A landing strut of a light quadcopter ends in a steel socket on the side of each arm. The socket lies in a resin-filled slot, and this part is the slot's lower wall.

Datum: the centre of the socket's top end, on the arm's side face; x outward along the arm, z up.

- Socket: 3 mm outside, running down and outward at 37 degrees, its axis 1.65 mm off the face. The slot is 3.3 mm wide, centred on it.
- Arm's side: carbon skin, from z = +5.4 to −12.6, with 1.5 mm corner radii; it ends at x = 16.
- Two 2 mm pins stand 2 mm out of the arm at (0, −5.8) and (5.6, −10.0).
- Worst load: 125 N along the strut in a hard landing. Assume that this part carries it alone.
- Needed: four a year, indoors.

This is a small block that takes shear from resin on one face and passes it to the arm through another. Spruce is light and takes epoxy, and a sawn strip needs no more than cutting off and two holes.

It is 15 mm long and 8 mm wide. Its lower outer corner hangs below the arm, which leaves about 80 mm² glued to the flat of the side. At 125 N that is 1.6 MPa. The face toward the slot is smaller, 15 × 4 = 60 mm², and takes 2.1 MPa. Both are modest along the grain, where spruce shears at about 7 MPa. Across the grain it bears barely 2 MPa, so the strip's grain must run along the 15 mm.

The socket's far side stands 3.15 mm off the arm. A thickness of 4 mm lets the resin cover it by 0.85 mm.

The pin holes are 2.05 mm and 2.3 mm deep, so the pins don't bottom before the glue line closes. They lie 7 mm apart, parallel to the strut and 1 mm nearer the slot than the block's middle. Two pins also fix its angle, so the block itself sets the 37 degrees.

The part in CadQuery (millimetres):

```python
"""Lower cheek.

The origin is the middle of the block's upper end, at x = -3.4, z = -4.5 from the brief's datum and 2 mm off the arm.
Here x runs down the strut, y across it toward the slot, and z out of the arm.
"""

import cadquery as cq

DOWEL_HOLE = 2.05
CHEEK_T = 4
LOWER_CHEEK_L, LOWER_CHEEK_W = 15, 8
LOWER_CHEEK_DOWELS = [(3.5, 1), (10.5, 1)]
CHEEK_HOLE_DEPTH = 2.3

dowel_holes = (
    cq.Workplane("XY", origin=(0, 0, -CHEEK_T / 2))
    .pushPoints(LOWER_CHEEK_DOWELS)
    .circle(DOWEL_HOLE / 2)
    .extrude(CHEEK_HOLE_DEPTH)
)

cheek = (
    cq.Workplane("XY")
    .box(LOWER_CHEEK_L, LOWER_CHEEK_W, CHEEK_T, centered=(False, True, True))
    .cut(dowel_holes)
)

result = cheek
```
